- Adapter between a robot arm's tool face and an electric gripper. Datum: the tool face, z outward.
- Tool face, ISO 9409-1-50-4-M6: recess 31.5 mm H7, 6 mm deep; four M6 threads on a 50 mm circle at 45° to x; a 6 mm pin at (0, 25) that stands out 6 mm and is not pressed in.
- Gripper body: 75 mm outside, 54 mm bore; its rear face lies at z = 14 mm. Four M4 screws come from the front at (±15, ±28.3).
- The gripper's motor, 32 mm across, reaches back to z = 3 mm on the axis.
- A clamp for two cables needs one M4 thread on the rim at −y.
- About 8 N m from the held object.
- The gripper must come off while the adapter stays on the arm. 40 a year.

Everything here centres on the tool's axis, so the adapter is turned from aluminium 6061-T6 and anodised. It is a 75 mm disc, 14 mm thick, flush with the gripper.

A 4 mm pilot centres it in the tool's recess. On the other side a 2 mm step centres the gripper's bore. Between them a 35 mm well takes the end of the motor with 1 mm to spare behind it, and a floor remains: 6 mm over the pilot, but only 2 mm in the narrow ring between the pilot's edge and the well's wall.

The M6 heads sit in 11 mm counterbores over 7 mm of metal, below the gripper's face. The gripper has its own four M4 threads, so it comes off without touching them.

The pin's hole is blind and 6.2 mm deep. As the pin is not pressed into the tool face, this hole shuts it in.

The cable clamp's M4 thread enters the rim halfway up, at z = 7 mm.

The part in FreeCAD (millimetres):

```python
"""Coupling."""

import math
import FreeCAD as App
import Part
from FreeCAD import Vector

PLAY = 0.04
LEAD_IN = 0.5
PITCH = {2: 0.4, 2.5: 0.45, 3: 0.5, 4: 0.7, 5: 0.8, 6: 1, 8: 1.25, 10: 1.5, 12: 1.75}
TAP_DRILL = {2: 1.6, 2.5: 2.05, 3: 2.5, 4: 3.3, 5: 4.2, 6: 5, 8: 6.8, 10: 8.5}
CLEAR = {2: 2.4, 2.5: 2.9, 3: 3.4, 4: 4.5, 5: 5.5, 6: 6.6, 8: 9, 10: 11}
TOOL_BOLT_R = 25
TOOL_RECESS = 31.5
TOOL_DOWEL = 6
TOOL_DOWEL_DEEP = 6.2  # in flange and coupling alike
COUPLING_L = 14
GRIP_D = 75
GRIP_END = 56
GRIP_WALL = 5
GRIP_ROOM_D = 54
GRIP_BOLTS = [(x, y) for x in (-15, 15) for y in (-28.3, 28.3)]
GRIP_MOTOR_D = 32
GRIP_MOTOR_L = 48
UP, DOWN = Vector(0, 0, 1), Vector(0, 0, -1)


def polar(r, angle):
    return r * math.cos(math.radians(angle)), r * math.sin(math.radians(angle))


def ring(r, n):
    """n points on a circle, half a step off the x axis."""
    return [polar(r, 180 / n + 360 * k / n) for k in range(n)]


def chamfered(points):
    """Corners (a, b) or (a, b, chamfer) of a closed outline, as plain points."""
    out = []
    for before, here, after in zip([points[-1], *points], points, [*points[1:], points[0]]):
        if len(here) == 2:
            out.append(tuple(here))
            continue
        for other in (before, after):
            share = here[2] / math.dist(here[:2], other[:2])
            out.append((here[0] + (other[0] - here[0]) * share, here[1] + (other[1] - here[1]) * share))
    return out


def turn(profile):
    """Revolves a profile of (radius, z) about the z axis."""
    points = [Vector(r, 0, z) for r, z in chamfered(profile)]
    face = Part.Face(Part.makePolygon(points + points[:1]))
    solid = face.revolve(Vector(0, 0, 0), Vector(0, 0, 1), 360)
    if solid.Volume < 0:
        solid.reverse()
    return solid


def drill_shape(at, along, d, depth, tap=0, tap_depth=0, flat=False):
    r, cone = d / 2, 0 if flat else 0.3 * d
    mouth = max(tap, d) / 2
    steps = [(mouth, tap_depth), (r, tap_depth)] if tap else []
    shape = turn([(0, -0.2), (mouth, -0.2), *steps, (r, depth), (0, depth + cone)])
    turned = App.Rotation(UP, along) * App.Rotation(UP, 37)
    shape.Placement = App.Placement(Vector(*at), turned)
    return shape


def plain(at, along, d, through):
    return drill_shape(at, along, d, through + 0.5)


def tapped(at, along, m, deep=0, through=0):
    thread = deep or through + 0.3
    return drill_shape(at, along, TAP_DRILL[m], thread + (2.5 * PITCH[m] if deep else 0.2), m, thread)


def reamed(at, along, d, deep):
    return drill_shape(at, along, d, deep)


def counterbored(at, along, d, deep):
    return drill_shape(at, along, d, deep, flat=True)


def through_plate(points, d, t):
    return [plain((x, y, t), DOWN, d, t) for x, y in points]


def coupling_profile():
    pilot, well, floor = (TOOL_RECESS - PLAY) / 2, GRIP_MOTOR_D / 2 + 1.5, GRIP_END - GRIP_WALL - GRIP_MOTOR_L - 1
    return [(0, -4), (pilot, -4, 0.8), (pilot, 0), (GRIP_D / 2, 0, LEAD_IN), (GRIP_D / 2, COUPLING_L, LEAD_IN), (GRIP_ROOM_D / 2 - PLAY / 2, COUPLING_L),
            (GRIP_ROOM_D / 2 - PLAY / 2, COUPLING_L + 2, LEAD_IN), (well, COUPLING_L + 2, LEAD_IN), (well, floor), (0, floor)]


COUPLING_SEAT = 7
CLAMP_AT = (0, -GRIP_D / 2, COUPLING_L / 2)


def coupling_holes():
    top = COUPLING_L + 2
    return ([counterbored((x, y, top), DOWN, 11, top - COUPLING_SEAT) for x, y in ring(TOOL_BOLT_R, 4)]
            + through_plate(ring(TOOL_BOLT_R, 4), CLEAR[6], top)
            + [tapped((x, y, COUPLING_L), DOWN, 4, through=COUPLING_L) for x, y in GRIP_BOLTS]
            + [reamed((0, TOOL_BOLT_R, 0), UP, TOOL_DOWEL + 0.03, TOOL_DOWEL_DEEP), tapped(CLAMP_AT, Vector(0, 1, 0), 4, 10.5)])


def make_coupling():
    coupling = turn(coupling_profile())
    for hole in coupling_holes():
        coupling = coupling.cut(hole)
    return coupling.removeSplitter()


result = make_coupling()
Part.show(result)
```
